- Keeps a battery strap off the circuit boards that hang under a quadcopter's frame plate.
- Datum: plate underside, at the centre of the board stack.
- Strap: 20 mm wide, running from side to side, its middle 1.5 mm aft of the datum. Two layers and their hooks make 3.6 mm; it must slide when threaded.
- Stack: four M2 screws on a 30.5 mm square come down through the plate and on through the boards. They must be tight on the plate before any board goes on.
- Below sits a 44 mm square speed controller on grommets that bear on this part. Its components stand up to 0.8 mm short of the grommets' top, and it runs hot.
- Height is precious: no more than 6 mm between plate and grommets.
- One for each aircraft, 400 a year.

Heat from the speed controller decides for ASA. I print it solid on its floor, since the stack screws clamp it.

The strap needs 3.6 mm. I give it 4.2 mm over a 1.2 mm floor, so the part is 5.4 mm high. The floor is 44 mm long, as wide as the board, so the strap cannot sag onto the components at the edges. Two ribs 1.2 mm thick guide it in a way 20.6 mm wide, and the floor's ends are chamfered so that the strap does not catch there.

Four pillars, 6.4 mm wide, stand at the screws and carry the clamping load straight to the plate. Each holds a heat-set insert. The screws are drawn tight in these first and then serve as studs for the boards. The way is shifted 1.5 mm aft with the strap, and still leaves 1.95 mm of pillar between it and the rear inserts.

The model, in OpenSCAD:

```openscad
// Strap channel. The strap slides through it between two ribs, clear of the boards. Its inserts take the stack screws, which are drawn tight on the plate first.
// The origin is at the floor's underside, 5.4 mm below the plate's underside; +z points up to the plate and +y aft.

$fn = 96;
eps = 0.01;

CORNERS = [[-1, -1], [1, -1], [1, 1], [-1, 1]];  // the stack screws: front right, front left, rear left, rear right
INSERT_D = 3;
STRAP_W = 20;
STRAP_T = 1.2;
STRAP_Y = 1.5;
STRAP_PILE = 1.2;
STACK = 30.5;  // the standard 30.5 mm board pattern
STACK_HOLES = [for (c = CORNERS) c * STACK / 2];
STRAP_ROOM = 2 * STRAP_T + STRAP_PILE + 0.6;
CHANNEL_FLOOR = 1.2;
CHANNEL_RIB = 1.2;
CHANNEL_H = STRAP_ROOM + CHANNEL_FLOOR;
ESC_W = 44;
BOSS_D = 5.6;

boss = BOSS_D + 0.8;
way = STRAP_W + 0.6;
floor_chamfer = CHANNEL_FLOOR / 3;

// the floor, with round corners and a chamfered top edge
module floor_plate() {
    translate([0, STRAP_Y, 0])
        hull()
            for (c = CORNERS)
                translate([c[0] * (ESC_W / 2 - CHANNEL_RIB), c[1] * way / 2, 0]) {
                    cylinder(r = CHANNEL_RIB, h = CHANNEL_FLOOR - floor_chamfer);
                    translate([0, 0, CHANNEL_FLOOR - floor_chamfer])
                        cylinder(r1 = CHANNEL_RIB, r2 = CHANNEL_RIB - floor_chamfer, h = floor_chamfer);
                }
}

// the ribs and the screw bosses, on both sides of the strap's way
module ribs() {
    linear_extrude(CHANNEL_H)
        difference() {
            union() {
                for (sx = [-1, 1])
                    hull()
                        for (sy = [-1, 1])
                            translate([sx * STACK / 2, sy * STACK / 2])
                                circle(d = boss);
                translate([0, STRAP_Y])
                    square([STACK, way + 2 * CHANNEL_RIB], center = true);
            }
            translate([0, STRAP_Y])
                square([ESC_W, way], center = true);
        }
}

difference() {
    union() {
        floor_plate();
        ribs();
    }
    for (p = STACK_HOLES)
        translate([p[0], p[1], -eps])
            cylinder(d = INSERT_D, h = CHANNEL_H + 2 * eps);
}
```
